In a two-stage gearbox for a flapping drone this is the middle shaft. It runs in two 4 mm bore, 3 mm wide ball bearings whose inner faces stand 9.4 mm either side of the mid-plane. It carries a 72-tooth aluminium wheel, 4 mm wide with a plain 5.5 mm bore, between 4.5 and 8.5 mm to the right of that plane. On the plane itself it drives an 8 mm wide wheel of 70 teeth, module 0.8, 20 degrees, profile shift -0.45, at a centre distance of 32 mm and a ratio of 7:1. It passes 0.6 N m at its peak and turns at up to 2,310 rpm. Ten are built a year.

A ratio of 7:1 to 70 teeth means a ten-tooth pinion. Its root circle is 6.7 mm, so a separate pinion bored for a 5.5 mm shaft would have 0.6 mm of metal under its teeth. I cut the teeth on the shaft itself.

The piece is turned from 42CrMo4, hobbed, hardened and ground on its seats. Ten teeth need a shift of at least 0.41; I use 0.45 and turn the tips down to 10.2 mm so that they keep a land. The teeth are 9 mm long and overlap the wheel by 0.5 mm at each end.

The 72-tooth wheel is pressed on a 5.53 mm seat, with 0.03 mm interference, until it stops against the ends of the teeth. The journals are 4.002 mm, a light press in the bearings. Their shoulders stand 0.05 mm short of each bearing, so the shaft can't be pinched.

The model, in CadQuery:

```python
"""Pinion shaft. Ten teeth are too few for a bore, so they are cut on the shaft; the middle gear stops against them."""

import math
import cadquery as cq

GAP = 20                                        # between the side plates
INNER = GAP / 2
PRESSURE_ANGLE, BACKLASH = 20, 0.05             # tooth form
COARSE = 0.8
COARSE_SHIFT = 0.45
PINION_TIP = 10.2
PINION_TEETH = 10
PINION_FACE = 9
PRESS = 0.03
MIDDLE_SEAT = 5.5
MIDDLE_BEARING = dict(bore=4, ring=5.8, outside=8, wide=3, flange=9.2, lip=0.6)       # MF84ZZ, 140 N static
JOURNAL_TIGHT = 0.002
END_FLOAT = 0.05
MIDDLE_JOURNAL = MIDDLE_BEARING["bore"] + JOURNAL_TIGHT
GEAR_SEAT = MIDDLE_SEAT + PRESS
MIDDLE_SHOULDER = INNER - MIDDLE_BEARING["lip"] - END_FLOAT
MIDDLE_END = INNER + 2.5


def polar(r, degrees):
    return r * math.cos(math.radians(degrees)), r * math.sin(math.radians(degrees))


def teeth(module, count, shift, over):
    """The outline of an involute spur gear, with a tooth on +X."""
    alpha, pitch = math.radians(PRESSURE_ANGLE), module * count / 2
    base, tip, root = pitch * math.cos(alpha), over / 2, pitch - module * (1.25 - shift)
    involute = lambda a: math.tan(a) - a
    thick = module * (math.pi / 2 + 2 * shift * math.tan(alpha)) - BACKLASH
    half = lambda r: math.degrees(thick / 2 / pitch + involute(alpha) - involute(math.acos(min(base / r, 1))))
    step = 360 / count
    radii = [base + (tip - base) * f for f in (0, 0.15, 0.5, 1)]
    outline = cq.Workplane("XY").moveTo(*polar(root, -half(base)))
    for a in (k * step for k in range(count)):
        outline = (
            outline.lineTo(*polar(base, a - half(base)))
            .spline([polar(r, a - half(r)) for r in radii[1:]], includeCurrent=True)
            .threePointArc(polar(tip, a), polar(tip, a + half(tip)))
            .spline([polar(r, a + half(r)) for r in radii[-2::-1]], includeCurrent=True)
            .lineTo(*polar(root, a + half(base)))
            .threePointArc(polar(root, a + step / 2), polar(root, a + step - half(base)))
        )
    return outline.close()


def turned(profile):
    """A round piece from (diameter, z) corners."""
    return cq.Workplane("XZ").polyline([(d / 2, z) for d, z in profile]).close().revolve(360, (0, 0), (0, 1))


def pinion_shaft_profile(blank):
    journal, seat, end = MIDDLE_JOURNAL, GEAR_SEAT, MIDDLE_END
    return [(journal - 0.6, -end), (journal, 0.3 - end), (journal, -MIDDLE_SHOULDER), (seat - 0.6, -MIDDLE_SHOULDER), (seat, 0.5 - MIDDLE_SHOULDER),
            (seat, -PINION_FACE / 2), (blank, -PINION_FACE / 2), (blank, PINION_FACE / 2),
            (MIDDLE_SEAT, PINION_FACE / 2), (MIDDLE_SEAT, MIDDLE_SHOULDER), (journal, MIDDLE_SHOULDER), (journal, end - 0.3), (journal - 0.6, end)]


shaft = turned([(0, -MIDDLE_END), *pinion_shaft_profile(6), (0, MIDDLE_END)])
pinion = teeth(COARSE, PINION_TEETH, COARSE_SHIFT, PINION_TIP).extrude(PINION_FACE / 2, both=True)

result = shaft.union(pinion)
```
